A washable microfibre cloth, 3 mm thick, is stretched by its elastic hem over a ring, and the ring goes onto a turning disc by hand, without tools. Heights are above the glass, and radii from the disc's axis. The disc's flat rim has its underside at 5, is 2 mm thick and runs from a radius of 53.7 to 61.2; six slots of 3.2 x 6.4 mm, the long side along the rim, lie at a radius of 57, and six spring catches reach out to 62 between 5 and 7. The next pad turns 150 mm away. The ring must drive the cloth with up to 1.95 N m, press it on the glass with 57 N, and let no air in at the disc. It gets wet and is pulled off every few days; 120,000 are made a year.

Snapping on and off for years while wet suits polypropylene, which bends without cracking and ignores detergent.

Six lugs carry the torque: 1.95 / (6 x 0.057) = 5.7 N each. They are 4.5 mm high and pointed, so they find their slots before the catches can grip. A bead at a radius of 61.5 then snaps over the catches, with 0.5 mm of lap. The flat land inside the lugs lies on the disc and seals.

The sole, 2 mm thick, presses the cloth between radii of 54 and 69 mm, and 36 pips on it bite into the cloth's back. Its outer edge, at 70.5, is rounded so that the cloth lies smooth. With 3 mm of cloth outside, two pads still pass each other 3 mm apart.

The bead is an undercut. A groove behind its thin wall lets that wall spring out by 0.65 / 61.5 = 1% as the core leaves, once a sleeve has cleared the groove.

The model, in FreeCAD:

```python
"""Cloth ring. Twisted until its lugs drop in, pushed home with 25 N, and peeled off for washing; the lugs carry the torque, and the land inside them seals."""

import math
import FreeCAD as App
import Part
from FreeCAD import Vector

WALL = 2
DRAFT = 1
CLOTH_R = 73.5
CLOTH_T = 3
CLOTH_H = 14.5
RING_R = CLOTH_R - CLOTH_T  # the elastic hem draws the cloth tight over it; the two pads run 3 apart
RING_IN = 54
RING_TOP = 9.2
DISC_RIM_Z = 5
LUGS = 6
LUG_R = 57
LUG = (2.4, 6)
LUG_H = 4.5
LUG_TIP = (1, 1)
CATCH_R = 62
CATCH_LAP = 0.5
PIPS, PIP_R, PIP_D, PIP_H = 36, 66, 1.8, 0.8  # bite into the cloth's back and drive it


def tan(angle):
    return math.tan(math.radians(angle))


def cos(angle):
    return math.cos(math.radians(angle))


def polar(radius, angle):
    return radius * cos(angle), radius * cos(angle - 90)


def post(x, y, d, start, end, draft=DRAFT):
    """A boss or a cored hole along Z: d across at the level start, narrowing toward the level end."""
    base, way, height = Vector(x, y, start), Vector(0, 0, end - start), abs(end - start)
    if not draft:
        return Part.makeCylinder(d / 2, height, base, way)
    return Part.makeCone(d / 2, d / 2 - height * tan(draft), height, base, way)


def rounded_wire(points, radii):
    """A closed wire through the points; radii maps the index of a corner to its fillet radius."""
    corners = []
    for i, corner in enumerate(points):
        if i not in radii:
            corners.append((corner, None, corner))
            continue
        r = radii[i]
        u = (points[i - 1] - corner).normalize()
        v = (points[(i + 1) % len(points)] - corner).normalize()
        half = u.getAngle(v) / 2
        start = corner + u * (r / math.tan(half))
        middle = corner + (u + v).normalize() * (r / math.sin(half) - r)
        end = corner + v * (r / math.tan(half))
        corners.append((start, Part.Arc(start, middle, end).toShape(), end))
    edges = []
    for i, (start, arc, end) in enumerate(corners):
        if arc:
            edges.append(arc)
        edges.append(Part.makeLine(end, corners[(i + 1) % len(corners)][0]))
    return Part.Wire(edges)


def rounded_rectangle(size, z, r):
    x, y = size[0] / 2, size[1] / 2
    points = [Vector(-x, -y, z), Vector(x, -y, z), Vector(x, y, z), Vector(-x, y, z)]
    return rounded_wire(points, {i: r for i in range(4)})


out, top, seat, grip, bead = RING_R, CLOTH_H - CLOTH_T, DISC_RIM_Z, CATCH_R + 0.15, CATCH_R - CATCH_LAP
catch = seat + WALL + 0.05
sections = [rounded_rectangle(size, z, 0.4) for size, z in ((LUG, seat), (LUG, seat + WALL), (LUG_TIP, seat + LUG_H))]

section = [Vector(x, 0, z) for x, z in (
    (RING_IN, CLOTH_T), (out, CLOTH_T), (out - 0.15, top), (out - 1.75, top), (out - 1.9, seat), (grip + 1.5, seat), (grip + 1.35, RING_TOP), (grip + 0.15, RING_TOP),
    (bead, catch + 0.8), (bead, catch + 0.4), (grip, catch - 0.15), (grip, seat), (RING_IN, seat))]
profile = Part.Face(rounded_wire(section, {1: 1.5, 2: 1}))
cloth_ring = profile.revolve(Vector(0, 0, 0), Vector(0, 0, 1), 360)

lug = Part.makeLoft(sections, True, True).translated(Vector(LUG_R, 0, 0))
lugs = [lug.rotated(Vector(0, 0, 0), Vector(0, 0, 1), 30 + 360 * k / LUGS) for k in range(LUGS)]
pips = [post(*polar(PIP_R, 360 * k / PIPS), PIP_D, CLOTH_T, CLOTH_T - PIP_H, 35) for k in range(PIPS)]
cloth_ring = cloth_ring.fuse(lugs + pips).removeSplitter()

result = cloth_ring
Part.show(result)
```
